- Backs up the air cylinder that presses a hot shoe on cover tape, over 3,000 strokes an hour.
- Datum: centre of the cylinder's upper end face; x along the tape, y back, z up.
- Cylinder: 35.5 mm square, hanging below z 0, with four M5 threads on a 22 mm square in its end. Bore 20, fed with 5 bar; as it presses down it pushes up here with 157 N.
- Back plate: upright face at y 46. M5 screws come through it from behind at x ±13, z 5 and reach 10 mm past the face.
- Room: cover tape rollers hang down to z 24 near both sides. Screw heads count too.
- The cylinder must not visibly shift as it presses.
- Indoors, in warm air above the heater. 60 a year.

The cylinder pushes up on a bracket that is held along one edge only, so stiffness sets the thickness. A plain block of 6061, 40 x 65 x 12 mm, is enough and is quickly milled.

The push is 314 mm² x 0.5 MPa = 157 N, 46 mm from the back plate, or 7.2 N m. On 40 x 12² / 6 = 960 mm³ that is 7.5 MPa. The block bends by about 0.013 mm at the cylinder's axis.

The load tips the block about its upper rear edge, 7 mm above the back plate's screws. They share 7.2 N m / 7 mm = 1,030 N, about 515 N each, which an M5 in 10 mm of aluminium thread holds easily.

At 40 mm wide the block covers the whole end of the cylinder. Four plain holes take the cylinder's screws from above. Their 5 mm heads end at z 17, which leaves 7 mm below the rollers, so no counterbores weaken the plate.

The part in OpenSCAD (millimetres):

```openscad
// Seal shelf. The brief's datum lies at [SEAL_X, 0, SEAL_SHELF_Z]; the axes run the same way.

$fn = 96;
eps = 0.01;

PITCH = 0.8;  // M5, ISO 261 coarse
CLEARANCE = 5.5;  // M5, ISO 273 medium
COMPACT = 37;  // ISO 21287, bore 20: length less stroke

WALL_Y = 46;
WALL_BACK = 58;
SEAL_X = 177;
SEAL_STROKE = 10;
SEAL_CYLINDER_Z = 105;
SEAL_SHELF_Z = SEAL_CYLINDER_Z + COMPACT + SEAL_STROKE;

SCREW_D = 5;
SEAL_SHELF_SCREW_LENGTH = 16;
SEAL_SHELF_SCREW_SEAT = WALL_BACK - 6;

SHELF_WIDTH = 40;
SHELF_FRONT = -19;
SHELF_THICKNESS = 12;

function span(width, middle = 0) = [middle - width / 2, middle + width / 2];

// Clearance hole for a screw, down through the shelf.
module clear() {
    translate([0, 0, -eps])
        cylinder(d = CLEARANCE, h = SHELF_THICKNESS + 2 * eps);
}

// Tapped hole for a screw: blind, with the core drilled deeper.
module tap(length) {
    depth = length + ceil(3 * PITCH) / 2;
    cylinder(d = SCREW_D, h = depth);
    cylinder(d = SCREW_D - PITCH, h = depth + ceil(3 * PITCH));
}

difference() {
    translate([SEAL_X - SHELF_WIDTH / 2, SHELF_FRONT, SEAL_SHELF_Z])
        cube([SHELF_WIDTH, WALL_Y - SHELF_FRONT, SHELF_THICKNESS]);

    for (x = span(22, SEAL_X), y = span(22))
        translate([x, y, SEAL_SHELF_Z])
            clear();

    for (x = span(26, SEAL_X))
        translate([x, SEAL_SHELF_SCREW_SEAT, SEAL_SHELF_Z + 5])
            rotate([90, 0, 0])
                tap(SEAL_SHELF_SCREW_LENGTH);
}
```
